A gearmotor beside a robot gripper's spindle turns it through a pair of equal gears, and this is the motor's one. The mating steel gear has 37 teeth of module 1, is 8 mm wide, and runs 37 mm away. Measured from the motor's face, its teeth lie between 6 and 14 mm. The motor's shaft is 10 mm across, ends at 24 mm, and has a 3 × 3 × 18 key sunk 1.8 mm, from about 5.6 to 23.6. A sensor magnet is glued on the shaft's end, so nothing may stand beyond it. Torque is 6 N m, 12 at peak, in both directions. Each robot needs one, 30 a year.

The teeth are easy and the key is the weak point. At 12 N m the teeth carry 12 / 0.0185 = 650 N across 8 mm, modest for hardened 42CrMo4. The key carries 12 / 0.005 = 2.4 kN on a flank only 1.18 mm high.

If the gear were as short as its teeth, less than half the key would bear. So a 20 mm hub carries on past the teeth, to 18 mm in all, and ends with the shaft at 24 mm. The key's 15 mm of straight flank then sees about 136 MPa at peak and 68 at the rated torque.

The blank is turned, the 37 teeth are hobbed and the keyway is broached right through. After hardening, the bore is ground to 10.04 mm, so it slides on the shaft and is fixed with retaining compound. The hub leaves 3.5 mm of steel over the keyway.

The part in CadQuery (millimetres):

```python
"""Roll pinion. Its hub takes the whole key: 68 MPa on the flank at the rated torque, 136 at the peak.
Its toothed end is z = 0, 6 mm from the motor's face; z points away from the motor."""

import math
import cadquery as cq


def polar(radius, angle):
    return radius * math.cos(math.radians(angle)), radius * math.sin(math.radians(angle))


SLIP = 0.04
LEAD_IN = 0.5
SMALL_KEY = (10, 3, 3, 18, 1.8)
BACKLASH = 0.1
ROLL_MODULE = 1
ROLL_PINION_TEETH = 37
ROLL_PINION_L = 18


def keyway_top(key):
    return key[0] / 2 - key[4] + key[2] + 0.3


def gear_outline(module, teeth):
    """Involute teeth of 20 degrees, one of them on +x."""
    pitch_r = module * teeth / 2
    pressure = math.radians(20)
    base, root, tip = pitch_r * math.cos(pressure), pitch_r - 1.25 * module, pitch_r + module
    foot = max(base, root + 0.35 * module)

    def half(r):
        roll = math.acos(base / r)
        return math.degrees(math.pi / 2 / teeth - BACKLASH / 2 / pitch_r + math.tan(pressure) - pressure - math.tan(roll) + roll)

    heel, step = half(foot) + math.degrees(0.14 * module / root), 360 / teeth
    outline = cq.Workplane("XY").moveTo(*polar(root, -heel))
    for k in range(teeth):
        up, down = ([polar(r, k * step + s * half(r)) for r in (foot, (foot + tip) / 2, tip)] for s in (-1, 1))
        outline = (
            outline.lineTo(*up[0])
            .threePointArc(up[1], up[2])
            .threePointArc(polar(tip, k * step), down[2])
            .threePointArc(down[1], down[0])
            .lineTo(*polar(root, k * step + heel))
            .lineTo(*polar(root, (k + 1) * step - heel))
        )
    return outline.close()


hub = (
    cq.Workplane("XY", origin=(0, 0, 6))
    .circle(20 / 2)
    .extrude(ROLL_PINION_L - 6)
    .faces(">Z")
    .chamfer(LEAD_IN)
)

# A fitting bore with its lead-in.
bore = SMALL_KEY[0] + SLIP
pinion = (
    gear_outline(ROLL_MODULE, ROLL_PINION_TEETH)
    .extrude(8)
    .union(hub)
    .faces("<Z")
    .workplane(origin=(0, 0, 0))
    .cskHole(bore, bore + 2 * LEAD_IN, 90)
)

# The keyway, toward +x.
keyway = cq.Workplane("XY").box(keyway_top(SMALL_KEY), SMALL_KEY[1], ROLL_PINION_L, centered=(False, True, False))

result = pinion.cut(keyway)
```
